- Guides a torch hose across the elbow of a welding robot. The hose must slide through as the arm moves.
- Datum: the top of the elbow's barrel, Ø122, with its axis along y.
- Barrel: two M3 threads at y ±5, on the centre line, 9 deep.
- Hose: Ø27, running along x, its centre 35 above the barrel.
- A separate strap closes the guide from above. It is 50 wide along y and 20 long, meets this part at the height of the hose's centre, and is held by two 2.9 mm tapping screws at y ±20.
- Allow a 50 N pull from a snagged hose, in any direction.
- Spatter, dust and splashes; painted.
- The hose is laid in from above.
- 150 a year.

A saddle, a stem and half an eye make an awkward shape to mill, and 150 a year are too few for a mould. Printed in PA12 it is one piece.

The foot is 52 mm long around the barrel and cut to its curve, so it can't rock. An 18 × 20 mm stem carries the eye. With 50 N at the hose the stem sees about 2 MPa at its root, screw holes included.

The eye is 31 mm, which gives the hose 2 mm all round. Both mouths flare to 36 mm, so the hose bends over a curve and not over an edge. It is split at the hose's centre to meet the strap, with 2.3 mm pilot holes for the tapping screws.

The two M3 screws go down through the open eye and the stem to seats in the foot. They are tightened before the hose is laid in, and their heads stay below it.

The model, in CadQuery:

```python
"""Elbow hose clip. Stands on a barrel of diameter d. The origin lies on the barrel's axis, 61 below its top."""

import cadquery as cq

CLEAR = {3: 3.4, 4: 4.5, 5: 5.5, 6: 6.6, 8: 9, 10: 11}  # clearance holes
ELBOW = dict(d=122)
CLIP = dict(width=20, ring=50, lift=35, strap=21, foot=52, foot_t=9, screws=10, screw_x=20, eye=31, flare=2.5)


def clip_foot(d):
    barrel = cq.Workplane("XZ").circle((d + 0.1) / 2).extrude(30, both=True)
    return (
        cq.Workplane("XY", origin=(0, 0, d / 2 - 8))
        .box(CLIP["foot"], CLIP["width"] + 2, CLIP["foot_t"] + 6, centered=(True, True, False))
        .edges("|Z")
        .fillet(4)
        .cut(barrel)
    )


def hose_way(z):
    """The eye, in which the hose slides; both mouths are flared."""
    r, end, flare = CLIP["eye"] / 2, CLIP["width"] / 2, CLIP["flare"]
    return (
        cq.Workplane("XZ", origin=(0, 0, z))
        .polyline([(-end, 0), (-end, r + flare), (2 * flare - end, r), (end - 2 * flare, r), (end, r + flare), (end, 0)])
        .close()
        .revolve(360, (0, 0), (1, 0))
        .edges(cq.selectors.RadiusNthSelector(0))
        .fillet(6)
    )


d = ELBOW["d"]
w, strap, lift = CLIP["ring"] / 2, CLIP["strap"], CLIP["lift"]
eye_z = d / 2 + lift  # the middle of the clip's eye

saddle = (
    cq.Workplane("YZ", origin=(0, 0, eye_z))
    .polyline([(w, 0), (w, -strap), (9, -strap), (9, 5 - lift), (-9, 5 - lift), (-9, -strap), (-w, -strap), (-w, 0)])
    .close()
    .extrude(CLIP["width"] / 2, both=True)
    .edges("|X and (<Y or >Y)")
    .edges("<Z")
    .fillet(10)
)
clip = clip_foot(d).union(saddle).cut(hose_way(eye_z))

# The strap's screws
clip = clip.cut(
    cq.Workplane("XY", origin=(0, 0, eye_z))
    .pushPoints([(0, -CLIP["screw_x"]), (0, CLIP["screw_x"])])
    .circle(2.3 / 2)
    .extrude(-11)
)

# Round recesses in both flanks
for side in (-1, 1):
    clip = clip.cut(
        cq.Workplane("XZ", origin=(0, side * w, eye_z - strap / 3)).circle(7 / 2).extrude(side * 2)
    )

# The two screws that hold the clip on the barrel
screws = cq.Workplane("XY", origin=(0, 0, d / 2 + 3)).pushPoints([(0, -CLIP["screws"] / 2), (0, CLIP["screws"] / 2)])
clip = clip.cut(screws.circle(CLEAR[3] / 2).extrude(-4))
screws = cq.Workplane("XY", origin=(0, 0, d / 2 + 3)).pushPoints([(0, -CLIP["screws"] / 2), (0, CLIP["screws"] / 2)])
clip = clip.cut(screws.circle(6.2 / 2).extrude(lift))

result = clip
```
